A servo tilts our robot's camera head, but its output shaft mustn't carry the head. You design the piece that holds a bearing round the servo's horn and ties it to the head's frame.

Datum: the tilt axis, with x = 0 on the outer face of the yoke that the horn is screwed to; x runs outward. The horn is 20 mm across and reaches x = 4.5. The bearing is an F6704: 20 × 27 × 4, with a flange 28.5 × 0.8 on its outboard side, flush with the horn's end. The servo's case starts at x = 7, is 20 mm wide fore and aft, and reaches from 10 below to 30 above the axis. The frame's wall has its inner face at x = 20 and is 2 mm thick, with 3.4 mm holes at ±15.75 fore and aft and ±11 up and down.

The yoke swings past its neighbour by 49° in all. When someone leans on the head, the bearing passes up to 135 N fore and aft and 175 N up and down. Number needed: 60 a year.

The load has to go round the servo, so the piece is a bridge: a floor with the bearing, and two legs that reach past the case to the frame.

I mill it from a 6061-T6 block. The bearing's seat, the slot and the threads come from one set-up, which keeps the seat square to the legs' ends.

The floor is 3 mm thick and lies from x = 0.7 to 3.7. It clears the swinging yoke by 0.7 mm, and the bearing's flange rests on its outboard side. The seat is 27.02 mm, a slip fit for retaining compound. A 29.5 mm pocket clears the flange.

The slot is 23 mm wide and leaves 1.5 mm on each side of the servo. Each leg is 8.5 mm wide with two M3 threads, 8 mm deep. The load acts 17.5 mm from the frame. Up and down it pulls 175 × 17.5/22/2 = 70 N on a screw, and fore and aft 135 × 17.5/31.5/2 = 38 N more. The play in the frame's holes lets the horn centre the bridge before the screws are tightened.

The part in OpenSCAD (millimetres):

```openscad
// Bearing bridge. Straddles the servo and holds the bearing on its horn, so that the servo's shaft takes torque alone. It floats on its screws until the horn has centred it.
//
// Here x runs fore and aft, y up and z outward; z = 0 is the floor's inner face, at the brief's x = 0.7.
// YOKE_X, BRIDGE_X and FRAME_X count from the head's middle, 24 mm inboard of the brief's x = 0.

$fn = 96;
eps = 0.01;

THIN = 2;
YOKE_X = 24;
HORN_T = 4.5;
HORN_BEARING_D = 27;
HORN_FLANGE = [28.5, 0.8];
HORN_SEAT_D = HORN_BEARING_D + 0.02;
BRIDGE_SIZE = [40, 36, 3];  // width, height, corner radius
BRIDGE_T = 3;
BRIDGE_SLOT = 23;
BRIDGE_PITCH = [31.5, 22];
BRIDGE_THREAD = 8;
BRIDGE_X = YOKE_X + HORN_T - HORN_FLANGE[1] - BRIDGE_T;
FRAME_X = 46;
PITCH = 0.5;  // M3

// The corners of a rectangle of holes.
function grid(centre, x_pitch, y_pitch) =
    [for (x = [-x_pitch / 2, x_pitch / 2], y = [-y_pitch / 2, y_pitch / 2]) [centre[0] + x, centre[1] + y]];

// The length of a 118 degree drill's point.
function point_of(d) = d / 2 / tan(59);

// A blind thread under the origin, with the tap drill's hole below it.
module tapped(d, depth) {
    core = d - PITCH;
    deep = depth + 3 * PITCH;
    rotate_extrude()
        polygon([
            [0, -deep - point_of(core)], [core / 2, -deep], [core / 2, -depth],
            [d / 2, -depth], [d / 2, eps], [0, eps]
        ]);
}

module rounded_rectangle(width, height, radius) {
    offset(r = radius)
        square([width - 2 * radius, height - 2 * radius], center = true);
}

BRIDGE_SCREWS = grid([0, 0], BRIDGE_PITCH[0], BRIDGE_PITCH[1]);
BRIDGE_H = FRAME_X - THIN - BRIDGE_X;

module bridge() {
    difference() {
        linear_extrude(height = BRIDGE_H)
            rounded_rectangle(BRIDGE_SIZE[0], BRIDGE_SIZE[1], BRIDGE_SIZE[2]);

        // Room for the servo and the horn's flange
        translate([0, 0, BRIDGE_T])
            linear_extrude(height = BRIDGE_H) {
                square([BRIDGE_SLOT, 2 * BRIDGE_SIZE[1]], center = true);
                circle(r = HORN_FLANGE[0] / 2 + 0.5);
            }

        // Bearing seat
        translate([0, 0, -eps])
            cylinder(d = HORN_SEAT_D, h = BRIDGE_T + 1);

        for (p = BRIDGE_SCREWS)
            translate([p[0], p[1], BRIDGE_H])
                tapped(3, BRIDGE_THREAD);
    }
}

bridge();
```
